This part carries a six-axis robot arm on a floor plate and lets its supply cable in. We build 500 a year.

Heights are from the floor.
- Floor plate: eight M12 on a 246 mm circle, two 8 mm dowels on the same circle. Foot at most 320 mm across.
- First joint: its pilot is 172 mm across and reaches from 111 down to 89 mm. It has sixteen radial M8 threads at 100 mm, and a 6 mm dowel on a 160 mm circle. A rubber band, 22 mm high, covers the screws; its seat is 188 mm across, and the joint above measures 194 mm.
- Cable connector: axis at 58 mm, flange face 112 mm from the centre, 32 mm opening, four M4 on a 50 mm circle.
- Angles, seen from above: the joint's dowel stands a quarter turn clockwise from the connector, midway between two M8 threads. The floor plate's dowels stand square to the connector, one on each side, each midway between two M12. The connector's M4 stand at 45° to the upright.

The arm puts 940 N m of tilt on it at rest and 1,500 N m at peak. The leads must be reachable from below, and the inside sealed to IP54.

A hollow body with a wide foot, a side boss and a deep socket suits a cored sand casting in A356 at 500 a year. Foot, socket and connector face are then milled.

The foot is 280 mm across, which leaves metal outside the 25 mm spot faces. It is 17 mm thick under the bolt heads. At peak a bolt is pulled with 4 × 1,500 / (8 × 0.246) = 3.0 kN, which is little for M12.

Above the foot the body flares in to a 176 mm waist with an 8 mm wall. The peak moment gives about 9 MPa there, so stiffness and sound casting set the wall, not strength.

The 172 mm socket ends on a ledge that takes the pilot and the dowel. Sixteen countersunk holes lie in a rebate for the band. Below, a 178 mm opening gives access to the leads; a recess 8 mm deep, with eight M4 threads, takes a sealed lid.

CAD program (CadQuery, mm):

```python
"""Base."""

import cadquery as cq

SHOULDER_HEIGHT = 235
SEAM = 2  # between two links; a foam seal, squeezed by a third, presses the slide ring on the turning housing
PITCH = {2: 0.4, 2.5: 0.45, 3: 0.5, 4: 0.7, 5: 0.8, 6: 1, 8: 1.25}
CLEARANCE = {2: 2.4, 3: 3.4, 4: 4.5, 5: 5.5, 6: 6.6, 8: 9, 12: 13.5}
SUNK_HEAD = 2.24  # ISO 10642, in diameters
SUNK_BY = 0.06  # head under the surface, in diameters
LEDGE_THICK = 11


class SHOULDER_SOCKET:
    d = 192
    pilot = 172
    depth = 22
    ledge = 12
    band = 22
    rubber = 2
    screws = (8, 25, 16)
    dowel = (6, 12)


class J1_HOUSING:
    neck_at = 122


class BASE:
    foot = 280
    foot_thick = 17
    rise = 10
    waist = 176
    wall = 8
    bolt_circle = 246
    bolts = 8
    spot = 25
    dowel = 8
    opening = 178
    lid = 204
    recess = 8
    lid_circle = 190
    lid_screws = 8


class INLET:  # the arm's connector
    at = 58
    reach = 112
    boss = 58
    bore = 32
    circle = 50


def turned(points):
    """Half a section in (radius, z), revolved about Z."""
    return cq.Workplane("XZ").polyline(points).close().revolve(360, (0, 0), (0, 1))


def drilled(d, depth):
    """A blind hole, down from z = 0; depth is that of the full diameter."""
    r = d / 2
    return turned([(0, 0), (r, 0), (r, -depth), (0, -depth - 0.6 * r)])


def tapped(size, thread):
    r, depth = (size - PITCH[size]) / 2, thread + 2 * PITCH[size]
    return turned([(0, 0), (size / 2, 0), (size / 2, -thread), (r, -thread), (r, -depth), (0, -depth - 0.6 * r)])


def at_places(places, cutter):
    """A cutter at each of the places on a workplane."""
    return places.eachpoint(lambda place: cutter.val().moved(place), True)


TOP = SHOULDER_HEIGHT - J1_HOUSING.neck_at - SEAM
INLET_FACE = cq.Plane(origin=(-INLET.reach, 0, INLET.at), xDir=(0, 0, 1), normal=(-1, 0, 0))


def base_skin():
    s, waist = SHOULDER_SOCKET, BASE.waist / 2
    flare = [(waist + 22, BASE.foot_thick + BASE.rise), (waist + 9, 38), (waist + 2, 55), (waist, TOP - s.band - 12)]
    corner = cq.Vector(BASE.foot / 2, BASE.foot_thick)
    chamfer_end = corner + (cq.Vector(*flare[0]) - corner).normalized() * 2
    skin = (
        cq.Workplane("XZ")
        .lineTo(BASE.foot / 2, 0)
        .lineTo(BASE.foot / 2, BASE.foot_thick - 2)
        .lineTo(chamfer_end.x, chamfer_end.y)
        .lineTo(*flare[0])
        .spline(flare[1:], includeCurrent=True)
        .lineTo(s.d / 2, TOP - s.band - 4)
        .lineTo(s.d / 2, TOP)
        .lineTo(0, TOP)
        .close()
        .revolve(360, (0, 0), (0, 1))
    )
    return skin.union(cq.Workplane(INLET_FACE).circle(INLET.boss / 2).extrude(-40))


def base_room():
    s, waist = SHOULDER_SOCKET, BASE.waist / 2 - BASE.wall
    way = s.pilot / 2 - s.ledge
    room = turned([
        (0, -1), (BASE.opening / 2, -1), (BASE.opening / 2, 14), (waist + 6, 28), (waist, 52), (waist, 68),
        (way, TOP - s.depth - LEDGE_THICK), (way, TOP + 1), (0, TOP + 1),
    ])
    return room.union(cq.Workplane(INLET_FACE).workplane(offset=1).circle(INLET.bore / 2).extrude(-51))


def socket_bore(s):
    """The bore for the pilot."""
    r, ledge = s.pilot / 2, TOP - s.depth
    return turned([(0, TOP + 1), (r + 1.5, TOP + 1), (r, TOP - 0.5), (r, ledge), (0, ledge)])


def socket_rebate(s):
    """The rebate for the band."""
    rebate = s.d / 2 - s.rubber
    return cq.Workplane("XY", origin=(0, 0, TOP - s.band)).circle(rebate + 6).circle(rebate).extrude(s.band + 1)


def socket_screws(s):
    """Countersunk holes through the socket's wall, from the rebate inwards."""
    size, _, count = s.screws
    face, z = s.d / 2 - s.rubber, TOP - s.band / 2
    r, depth = CLEARANCE[size] / 2, (s.d - s.pilot) / 2
    sink = round((SUNK_HEAD + 2 * SUNK_BY) * size, 2) / 2
    cutter = (
        cq.Workplane("XZ")
        .polyline([
            (face + 0.1, z), (face + 0.1, z + sink + 0.1), (face + r - sink, z + r),
            (face - depth, z + r), (face - depth - 0.6 * r, z),
        ])
        .close()
        .revolve(360, (0, z), (1, z))
    )
    return at_places(cq.Workplane("XY").polarArray(0, 180 / count, 360, count), cutter)


def socket_dowel(s):
    place = cq.Workplane("XY", origin=(0, 0, TOP - s.depth)).pushPoints([(0, (s.pilot - s.ledge) / 2)])
    return at_places(place, drilled(s.dowel[0] - 0.02, s.dowel[1] / 2 + 1))


def lid_screws():
    under = cq.Plane(origin=(0, 0, BASE.recess), xDir=(1, 0, 0), normal=(0, 0, -1))
    return at_places(cq.Workplane(under).polarArray(BASE.lid_circle / 2, 0, 360, BASE.lid_screws), tapped(4, 7))


def inlet_screws():
    return at_places(cq.Workplane(INLET_FACE).polarArray(INLET.circle / 2, 45, 360, 4), tapped(4, 10))


base = (
    base_skin()
    .cut(base_room())
    .cut(cq.Workplane("XY").circle(BASE.lid / 2 + 0.5).extrude(BASE.recess))
    .cut(socket_bore(SHOULDER_SOCKET))
    .cut(socket_rebate(SHOULDER_SOCKET))
)

# foot bolts and dowels
over = BASE.foot_thick + BASE.rise
base = (
    base.copyWorkplane(cq.Workplane("XY", origin=(0, 0, over)))
    .polarArray(BASE.bolt_circle / 2, 180 / BASE.bolts, 360, BASE.bolts)
    .cboreHole(CLEARANCE[12], BASE.spot, over - BASE.foot_thick, over + 1)
    .copyWorkplane(cq.Workplane("XY", origin=(0, 0, over)))
    .pushPoints([(0, BASE.bolt_circle / 2), (0, -BASE.bolt_circle / 2)])
    .hole(BASE.dowel, over + 1)
)

result = (
    base.cut(lid_screws())
    .cut(inlet_screws())
    .cut(socket_screws(SHOULDER_SOCKET))
    .cut(socket_dowel(SHOULDER_SOCKET))
)
```
